A robot's cable conduit comes down onto its elbow. Design one half of the arch that carries it; the other half is made separately, and its roof lies directly under yours.

Datum: elbow axis, z up from the inner arm's top; x forward, y to the robot's right, where this half stands.

- Conduit gland: M20, on the elbow axis, seated at z = 125. It clamps both roofs. The finished cable bundle, just under 14 mm thick and with its plugs on, must enter from behind.
- Foot: a ledge at z = 30, x = 26 to 45, reaching y = 28.6, with M3 threads at x = 30 and 38, y = 19.4. A post fills it up to y = 15 and rises past the arch; above z = 80 it reaches back to x = 21.
- Elbow motor: radius 26 up to z = 56, slimmer above, top at z = 105.
- Covers: inside at y = 30, but at y = 28.7 from x = 9 rearwards.
- On this side it also carries an M8 user socket, behind the front cover's hole at x = 15, z = 84, two small sockets with M2 screws 13 mm apart, a cable tie and one M2 screw of the cap, at x = 5, z = 116.

Allow 20 N of sideways pull on the arch. 400 a year.

Foot, leg and roof are three flat faces, so one laser-cut blank of 2 mm DC01 steel makes them with two folds. Zinc plating protects it.

The leg's inner face is at y = 25.6, which keeps the outside 2.4 mm from the front cover and 1.1 mm from the rear one. It is 16 mm wide at the foot and widens to 42 mm above, where the sockets and the tie need room.

At y = 26.6 the leg would pass even the motor's widest part, but stand only 0.1 mm from the rear cover. That is too little: folding does not hold it, and 10 N on the leg can lean its top by about 0.7 mm if the roof gives no help. The 1.1 mm leaves 0.4 mm for folding when the leg leans, and there is still 0.7 mm to the motor, as the leg's rear edge slopes forward where the motor is widest. The cap's screw goes in with threadlocker and only until its head touches, or it pulls the leg out to the cover.

The roof ends in a Ø32 eye with a 20.4 mm hole for the gland. A 15 mm slot opens it to the rear: the bundle slides in sideways, then gland and nut close on the eye. So no plug has to come off.

If the two halves share 20 N and the roof gives no help, the leg sees 10 N × 91 mm just above its foot. On 16 × 2 mm that is about 85 MPa.

The M8 socket has an 8.2 mm hole, and the cap's M2 thread is tapped straight into the sheet.

The part in build123d (millimetres):

```python
"""Harness bracket. Origin on the elbow axis as in the brief, but x runs to the rear here: the brief's x = 30 is -30."""

from collections import namedtuple
from build123d import *

PITCH = {2: 0.4, 2.5: 0.45, 3: 0.5, 4: 0.7, 5: 0.8, 6: 0.75, 8: 0.5}
CLEAR = {2: 2.4, 2.5: 2.9, 3: 3.4, 4: 4.5, 5: 5.5}
Holes = namedtuple("Holes", "at d depth thread sink", defaults=(0, None))


def facing(point, way):
    return Plane(point, z_dir=way).location


def from_above(points, z):
    return [Location((x, y, z)) for x, y in points]


def tapped(at, d, depth, through=False):
    return Holes(at, d, depth if through else depth + 3 * PITCH[d], depth)


CAP_SCREW_X = -5
CAP_SCREW_Z = 116
Connector = namedtuple("Connector", "w t ears")
AUXILIARY = Connector(8, 4, 13)  # 24 V, for brake or sensor
SOCKET_H = 12
EAR_W = 5
UPRIGHT_W = 30
UPRIGHT_WAIST = -26
UPRIGHT_FOOT_W = 57.2
UPRIGHT_FOOT_Z = 30
FOOT_SCREWS = [(x, y) for y in (-19.4, 19.4) for x in (-38, -30)]
BRACKET_T, BRACKET_W, BRACKET_TOP, BRACKET_FOOT_Y = 2, UPRIGHT_FOOT_W - 2, 125, UPRIGHT_W / 2 + 0.3  # the leg stands 1 mm in from the ledge's end, clear of the rear cover
BRACKET_X, BRACKET_FRONT, BRACKET_EYE_R, BRACKET_SLOPE = -42, -20, 16, 20
USER_X = -15
USER_Z = 84
USER_D = 8
USER_HOLE = USER_D + 0.2
TIE_X = -37
TIE_Z = (88, 105)
BRAKE_SOCKET_Z, SENSOR_SOCKET_Z = 52, 72  # inside the leg, their mouths forward
STAY_HOLES = [(TIE_X, z, CLEAR[3]) for z in TIE_Z]  # x, z, diameter
BRACKET_HOLES = [*STAY_HOLES, (USER_X, USER_Z, USER_HOLE),
                 *((BRACKET_X + SOCKET_H - EAR_W / 2, z + s * AUXILIARY.ears / 2, CLEAR[2]) for z in (BRAKE_SOCKET_Z, SENSOR_SOCKET_Z) for s in (-1, 1))]
BRACKET_CAP_TAP = tapped([facing((CAP_SCREW_X, BRACKET_W / 2, CAP_SCREW_Z), (0, 1, 0))], 2, BRACKET_T, True)
CAP_TOP = 167.5
GLAND_THREAD = 20
GLAND_HOLE, LOOM_GAP = GLAND_THREAD + 0.4, 15  # the gland's hole is a keyhole: the finished loom slides in sideways, between gland and nut


def disc(d, z0, z1, x=0, mode=Mode.ADD):
    with Locations((x, 0, (z0 + z1) / 2)):
        Cylinder(d / 2, abs(z1 - z0), mode=mode)


def drill(*patterns):
    """Cuts hole patterns; a thread stands at its major diameter, over its core hole."""
    for holes in patterns:
        cuts = [(holes.d - PITCH[holes.d], holes.depth), (holes.d, holes.thread)] if holes.thread else [(holes.d, holes.depth)]
        with Locations(*holes.at):
            for d, depth in cuts + [holes.sink] * bool(holes.sink):
                Cylinder(d / 2, depth, align=(Align.CENTER, Align.CENTER, Align.MAX), mode=Mode.SUBTRACT)


def side_holes(holes, y, thickness):
    """Holes (x, z, diameter) through a wall whose outer face lies at y."""
    return [Holes([facing((x, y, z), (0, y, 0))], d, thickness) for x, z, d in holes]


def keyhole_plan(heading):
    with BuildSketch() as sketch:
        Circle(GLAND_HOLE / 2)
        Rectangle(GLAND_HOLE, LOOM_GAP, heading, (Align.MIN, Align.CENTER))
    return sketch.sketch


def bracket_side():
    """(x, z) of the harness bracket's front and rear edge, from the foot up."""
    low, high = UPRIGHT_FOOT_Z + 6 * BRACKET_T, BRACKET_TOP - 6 * BRACKET_T
    return [(BRACKET_X, high), (BRACKET_FRONT, high)], [(UPRIGHT_WAIST, low), (0, low + BRACKET_SLOPE)]


def rise(plan, z0, z1, mode=Mode.ADD):
    extrude(Pos(0, 0, z0) * plan, z1 - z0, dir=(0, 0, 1), mode=mode)


def bracket_half(side, top, holes, *taps):
    """One half of the arch over the elbow motor: foot, leg and roof. The conduit's gland clamps the two roofs together."""
    front, rear = bracket_side()
    with BuildPart() as part:
        with BuildSketch(Plane.YZ):
            with Locations((0, (UPRIGHT_FOOT_Z + top) / 2)):
                RectangleRounded(BRACKET_W, top - UPRIGHT_FOOT_Z, 2 * BRACKET_T)
                RectangleRounded(BRACKET_W - 2 * BRACKET_T, top - UPRIGHT_FOOT_Z - 2 * BRACKET_T, BRACKET_T, mode=Mode.SUBTRACT)
            with Locations((0, UPRIGHT_FOOT_Z)):
                Rectangle(2 * BRACKET_FOOT_Y, 4 * BRACKET_T, mode=Mode.SUBTRACT)
            with Locations((-side * BRACKET_W / 2, 0)):
                Rectangle(BRACKET_W, 2 * CAP_TOP, mode=Mode.SUBTRACT)
        extrude(amount=BRACKET_X)
        with BuildSketch(Plane.XZ):
            Polygon((BRACKET_X, 0), (UPRIGHT_WAIST, 0), *rear, (0, CAP_TOP), (BRACKET_FRONT, CAP_TOP), *front[::-1], align=None)
        extrude(amount=BRACKET_W, both=True, mode=Mode.INTERSECT)
        disc(2 * BRACKET_EYE_R, top - BRACKET_T, top)
        rise(keyhole_plan(0), top - BRACKET_T, top, Mode.SUBTRACT)
        drill(Holes(from_above([(x, y) for x, y in FOOT_SCREWS if y * side > 0], UPRIGHT_FOOT_Z + BRACKET_T), CLEAR[3], BRACKET_T), *taps)
        drill(*side_holes(holes, side * BRACKET_W / 2, BRACKET_T))
    return part.part


result = bracket_half(1, BRACKET_TOP, BRACKET_HOLES, BRACKET_CAP_TAP)
```
